- One of four feet under a benchtop instrument of at most 55 kg. On an uneven bench, two of them may carry all of it.
- Datum: the underside of the aluminium base, 25.5 mm above the bench, and the axis of an M5 thread that runs through its 12 mm.
- Sheet covers slide on and off while the instrument stands. Their hems, 1.5 mm thick, move along the underside of the base, with the edge 10 mm from the thread's axis.
- The housing's side is 20 mm from the axis; the foot stays within it.
- The bench is wiped with 70% ethanol and may be wet.
- 1,200 a year.

The covers must come off without lifting 55 kg, so the foot has a neck. It is 18 mm across, which leaves 1 mm to the hem's edge at 10 mm, and 2.5 mm high, which leaves 1 mm under the 1.5 mm hem. Below the neck the foot widens to 30 mm and reaches under the hem for a broader stand.

Two feet carrying everything take 55 x 9.81 / 2 = 270 N each. The neck round its 5.5 mm hole has 231 mm², so it sees 1.2 MPa, which is little for acetal. Acetal also does not rust on a wet bench and withstands ethanol.

The foot is round about its screw, so it is turned from bar, bore included. The screw's head sits in a 10 mm counterbore, 10.5 mm below the base. An M5 x 20 screw then has 9.5 mm of thread in the base, and its head stays 10 mm clear of the bench.

The model, in CadQuery:

```python
"""Foot, drawn upside down: z = 0 is the underside of the base, and z runs down to the bench."""

import cadquery as cq

SHEET = 1.5
FLOOR = 24
FOOT_H = FLOOR + SHEET
FOOT_GRIP = 10.5
NECK_D, NECK_H = 18, 2.5  # the covers' hems slide past the feet's necks
FOOT = [(2.75, 0), (NECK_D / 2, 0), (NECK_D / 2, NECK_H), (15, NECK_H), (13.6, FOOT_H - 2), (11.6, FOOT_H), (5, FOOT_H), (5, FOOT_GRIP), (2.75, FOOT_GRIP)]

result = cq.Workplane("XZ").polyline(FOOT).close().revolve(360, (0, 0, 0), (0, 1, 0))
```
